A 14.6 kg battery drops into a drone between two beams whose inner faces are 272 mm apart. This part guides and holds it, at up to 2 g.

The datum is the middle of the pack's foot; x runs forward, y to the left. The pack is 145 mm long and 259 mm wide, with guide ribs out to y = ±133.2. On each side a 40 mm wide sprung barb catches under an edge 152 mm up. The beams start 51 mm up and have M6 bolts at x = 14.5, heights 63 and 101 mm, and an M4 bolt at x = 49.5, height 61 mm. A power socket under the pack, at x = 37.5, y = 104, takes two M5 screws, at y = 86 and 116, and must meet its contacts. Its arm, 32 mm wide and 9 to 39 mm up, reaches out under the left beam. Below the beams a leg fitting and its bolt reach up to 3.8 mm past their inner faces, between x = −43 and 4.

A frame member stands at x = −75.5 and the tank at x = 79.5. Water must run out. 400 a year.

The pack needs a floor, two sides and something at its ends, all within 155 mm. A tray from one sheet does this: 2.28 mm 5052-H32, laser-cut, bent and anodised.

The walls lie flat on the beams and share their bolts, so the weight goes straight into the frame. Each wall's ends fold inward to 16 mm from the beam and close round the pack's corners. Ribs and ends have 0.5 mm of play, so the pack is lined up before it meets the socket.

The barbs catch under the top edge of a 46 mm wide window in each wall, with 10 mm of metal left above it. The lower wall is cut away from x = −46.5 to 9.5 for the leg fitting. The socket's arm leaves through a 34 x 35 mm window in the left wall; the right wall has the same one. Windows in floor and walls save mass and let water out. The returns start above the floor's bends, so the corners don't tear.

CAD program (FreeCAD, mm):

```python
"""Battery tray. Hangs between the beams. Its walls and their returns guide the battery all the way down, and take its latches.
The origin is the aircraft's: the middle of the pack's foot lies at (-160.5, 0, 422.28)."""

import math
import FreeCAD as App
import Part
from FreeCAD import Vector

SIDES = (1, -1)  # left, right
BEAM_Y, BEAM_Z, BEAM_W, BEAM_H = 149, 504, 26, 62
BEAM_IN = BEAM_Y - BEAM_W / 2
BEAM_BOTTOM = BEAM_Z - BEAM_H / 2
FLANGE_ROW = 19
REAR_BOLT = -146
REST_X = 111
REST_BOLTS = (-20, 21)
SHEET_T = 2.28
SHEET_R = 2.5
BAY_X = (-233, -88)
BAY_PLAY = 0.5
TRAY_Z, TRAY_TOP, TRAY_RETURN, LEG_WINDOW = 420, 584, 16, (-207, -151, BEAM_BOTTOM + 1)
LATCH_W = 40
LATCH_Z = 574
BAY_MID, SOCKET_AT, SOCKET, SOCKET_SCREWS = sum(BAY_X) / 2, (-123, 104), (32, 54, 42), [(0, y) for y in (-18, 12)]
SOCKET_BOSS = (70, 9)
CLEAR = {3: 3.4, 4: 4.5, 5: 5.5, 6: 6.6, 8: 8.5}
UP = Vector(0, 0, 1)
XY = App.Placement()
XZ = App.Placement(Vector(), App.Rotation(Vector(1, 0, 0), 90))  # normal -y
YZ = App.Placement(Vector(), App.Rotation(Vector(1, 1, 1), 120))  # normal +x


def rounded(points, z=0):
    """Lines through the points, with an arc at each point that has a radius as its third number."""
    spots, corners = [Vector(p[0], p[1], z) for p in points], []
    for k, p in enumerate(points):
        here = spots[k]
        if len(p) < 3:
            corners.append([here])
            continue
        back = (spots[k - 1] - here).normalize()
        on = (spots[(k + 1) % len(spots)] - here).normalize()
        half = back.getAngle(on) / 2
        run = p[2] / math.tan(half)
        middle = (back + on).normalize() * (p[2] / math.sin(half) - p[2])
        corners.append([here + back * run, here + middle, here + on * run])
    edges = []
    for corner, following in zip(corners, corners[1:] + corners[:1]):
        if len(corner) == 3:
            edges.append(Part.Arc(*corner).toShape())
        if (following[0] - corner[-1]).Length > 1e-6:
            edges.append(Part.LineSegment(corner[-1], following[0]).toShape())
    return Part.Wire(edges)


def oblong(x0, x1, y0, y1, r):
    return [(x, y, r) for x, y in ((x0, y0), (x1, y0), (x1, y1), (x0, y1))]


def both_sides(half):
    """A whole outline from the half that has positive first numbers."""
    return [*half, *[(-p[0], *p[1:]) for p in half[::-1] if p[0]]]


def prism(points, start, end, plane=XY):
    """Extrudes an outline between two offsets of a plane."""
    solid = Part.Face(rounded(points, start)).extrude(Vector(0, 0, end - start))
    solid.Placement = plane
    return solid


def bend(plane, corner, toward, start, end):
    """A right-angle bend of the sheet: corner is the outer one, toward the signs of the way to its centre."""
    r = SHEET_R + SHEET_T
    (x, y), (u, v) = corner, toward
    return prism([(x, y + v * r), (x, y, r), (x + u * r, y), (x + u * r, y + v * SHEET_T), (x + u * SHEET_T, y + v * SHEET_T, SHEET_R), (x + u * SHEET_T, y + v * r)], start, end, plane)


TRAY_IN, TRAY_FLAT, TRAY_FOOT = BEAM_IN - SHEET_T, BEAM_IN - SHEET_T - SHEET_R, TRAY_Z + SHEET_T + SHEET_R
TRAY_ENDS = (BAY_X[0] - BAY_PLAY - SHEET_T, BAY_X[1] + BAY_PLAY + SHEET_T)  # the outer faces of the returns
TRAY_X = (TRAY_ENDS[0] + SHEET_T + SHEET_R, TRAY_ENDS[1] - SHEET_T - SHEET_R)
TRAY_BENDS, RETURN_FOOT = [(TRAY_X[0], LEG_WINDOW[0]), (LEG_WINDOW[1], TRAY_X[1])], TRAY_FOOT + 8
TRAY_WALL = [(TRAY_X[0], TRAY_FOOT), (LEG_WINDOW[0], TRAY_FOOT), (LEG_WINDOW[0], LEG_WINDOW[2], 3), (LEG_WINDOW[1], LEG_WINDOW[2], 3), (LEG_WINDOW[1], TRAY_FOOT), (TRAY_X[1], TRAY_FOOT),
             (TRAY_X[1], TRAY_TOP), (TRAY_X[0], TRAY_TOP)]
TRAY_LIP = [(TRAY_FLAT, RETURN_FOOT), (BEAM_IN - TRAY_RETURN, RETURN_FOOT, 4), (BEAM_IN - TRAY_RETURN, TRAY_TOP, 4), (TRAY_FLAT, TRAY_TOP)]
TRAY_FLOOR = both_sides([(TRAY_FLAT, TRAY_X[0]), (TRAY_FLAT, LEG_WINDOW[0]), (TRAY_FLAT - 4, LEG_WINDOW[0], 2), (TRAY_FLAT - 4, LEG_WINDOW[1], 2), (TRAY_FLAT, LEG_WINDOW[1]), (TRAY_FLAT, TRAY_X[1])])
TRAY_HOLES = [(SOCKET_AT[0] + x, SOCKET_AT[1] + y, CLEAR[5]) for x, y in SOCKET_SCREWS]
TRAY_SIDE_HOLES = [*[(REAR_BOLT, BEAM_Z + z, CLEAR[6]) for z in (-FLANGE_ROW, FLANGE_ROW)], (-REST_X, BEAM_Z - REST_BOLTS[1], CLEAR[4])]
FLOOR_WINDOWS = [oblong(TRAY_X[0] + 18, x, *span, 8) for x, span in ((TRAY_X[1] - 18, (-108, -36)), (TRAY_X[1] - 18, (-22, 56)), (SOCKET_AT[0] - 24, (70, 108)))]
WALL_WINDOWS = [oblong(TRAY_X[0] + 15, -162, 488, 538, 8), oblong(-130, TRAY_X[1] - 15, 512, 570, 6), oblong(TRAY_X[0] + 15, -194, 548, 570, 6)]
SOCKET_WINDOW = oblong(SOCKET_AT[0] - SOCKET[0] / 2 - 1, SOCKET_AT[0] + SOCKET[0] / 2 + 1, TRAY_Z + SHEET_T + SOCKET_BOSS[1] - 1, TRAY_Z + SHEET_T + SOCKET[2] + 1, 2)
LATCH_WINDOW = oblong(BAY_MID - LATCH_W / 2 - 3, BAY_MID + LATCH_W / 2 + 3, LATCH_Z - 24, LATCH_Z, 1.5)
SIDE_WINDOWS = [LATCH_WINDOW, SOCKET_WINDOW, *WALL_WINDOWS]

tray = prism([(x, y, *r) for y, x, *r in TRAY_FLOOR], TRAY_Z, TRAY_Z + SHEET_T)
sheets, openings = [], []
for side in SIDES:
    for span in TRAY_BENDS:
        sheets.append(bend(YZ, (side * BEAM_IN, TRAY_Z), (-side, 1), *span))
    sheets.append(prism(TRAY_WALL, -side * BEAM_IN, -side * TRAY_IN, XZ))
    for x, inward in zip(TRAY_ENDS, (1, -1)):
        sheets.append(bend(XY, (x, side * BEAM_IN), (inward, -side), RETURN_FOOT, TRAY_TOP))
        sheets.append(prism([(side * y, *p) for y, *p in TRAY_LIP], x, x + inward * SHEET_T, YZ))
    for opening in SIDE_WINDOWS:
        openings.append(prism(opening, -side * BEAM_IN, -side * TRAY_IN, XZ))
    for x, z, d in TRAY_SIDE_HOLES:
        openings.append(Part.makeCylinder(d / 2, SHEET_T + 1, Vector(x, side * (BEAM_IN + 0.5), z), Vector(0, -side, 0)))
for opening in FLOOR_WINDOWS:
    openings.append(prism(opening, TRAY_Z, TRAY_Z + SHEET_T))
for x, y, d in TRAY_HOLES:
    openings.append(Part.makeCylinder(d / 2, SHEET_T + 1, Vector(x, y, TRAY_Z - 0.5), UP))

tray = tray.multiFuse(sheets).removeSplitter()
result = tray.cut(openings).removeSplitter()
Part.show(result)
```
